Each main bearing of a pump crankshaft needs a firm stop on its inner side. The shaft's shoulder is 78 mm in diameter and runs into the 60.02 mm journal through a 6 mm fillet, too large for the bearing's own corner. Design the loose part that goes between them.

Taking the shoulder face as datum, the bearing's inner ring starts 4 mm out. It has a 60 mm bore, a 3 mm corner and a back face 93 mm across. The part turns with the shaft, in oil, and passes on an axial push of up to 12 kN from the tapered rollers. It must slide on by hand over the journal. We fit two per pump, 600 a year.

The ring has to bear on the shoulder outside the fillet and on the bearing close to the journal. It is turned from C45 steel tube, 4 mm thick and 78 mm outside to match the shoulder.

A straight bore clear of the fillet would leave only a narrow rim against the bearing. So the bore is a cone, from 72.5 mm at the shoulder to 61.5 mm at the bearing side. A cone is simpler to turn than a matching radius, and it clears the 6 mm fillet everywhere, by about 0.15 mm at the closest. The last 0.5 mm is straight, to avoid a knife edge.

The land on the shoulder is 2.7 mm wide, about 650 mm², so 12 kN gives under 20 MPa. The 61.5 mm bore slides freely over the journal.

CAD program (FreeCAD, mm):

```python
"""Abutment ring. Backs a bearing and spans the journal's fillet, which is larger than the bearing's corner"""

import FreeCAD as App
import Part
from FreeCAD import Vector

BEARING_D = 60
BEARING_Y = 139
CRANK_FILLET = 6
SHOULDER_D = 78
SHOULDER_Y = 135

thick, bore = BEARING_Y - SHOULDER_Y, BEARING_D + 1.5

ring = Part.makeCylinder(SHOULDER_D / 2, thick)
hole = Part.makeCylinder(bore / 2, thick)
relief = Part.makeCone((BEARING_D + 2 * CRANK_FILLET + 0.5) / 2, bore / 2, thick - 0.5)

result = ring.cut(hole).cut(relief).removeSplitter()
Part.show(result)
```
